- Closes the flat end of one covered foam block. Two such blocks make a folding mattress.
- The block is 924 mm long, 852 wide and 142 high, with upright corners of 40 mm radius.
- Datum: the middle of the end face. The side borders come round the corners and stop 365 mm to each side of it.
- A top and a bottom panel meet this piece along its long edges. Binding tape covers those seams, except the top one at the fold, where a single top panel runs on over both blocks.
- Every seam in the cover needs a 10 mm allowance.
- The foam is squeezed at each folding, and the cover rubs on a painted steel frame. Indoor use.
- 80,000 a year, for a cheap product.

The piece has to fill a 730 mm opening between the side borders and lap each by 10 mm, so it is 750 mm long. The block's flat end is 852 − 2 x 40 = 772 mm wide. The border therefore ends before the corner curves begin, stays flat, and needs no notches or easing.

It is a single layer of 1 mm woven fabric, die cut as a plain rectangle. That nests without waste and can be cut in stacks.

Sewn in, it stands 142 mm high to match the foam. A 10 mm allowance along each long edge turns inward under the top and bottom panels, so the stitching catches two layers and the raw edge is hidden. The laps at the short ends lie inside the side borders for the same reason.

The part in CadQuery (millimetres):

```python
"""End border."""

import cadquery as cq

FOAM_H = 142
CLOTH = 1
END_BORDER_L = 750
SEAM = 10


def bent_block(depth, height, radius):
    """A block behind x = 0, its two long front edges rounded."""
    return (
        cq.Workplane("XY")
        .box(depth, END_BORDER_L, height, centered=(False, True, True))
        .translate((-depth, 0, 0))
        .edges(">X and |Y")
        .fillet(radius)
    )


# It laps inside both side borders by a seam allowance
# The seam allowances are turned in under the panels, at an inside radius of one thickness
inside = bent_block(SEAM, FOAM_H - 2 * CLOTH, CLOTH).translate((-CLOTH, 0, 0))
border = bent_block(SEAM + CLOTH, FOAM_H, 2 * CLOTH).cut(inside)

result = border
```
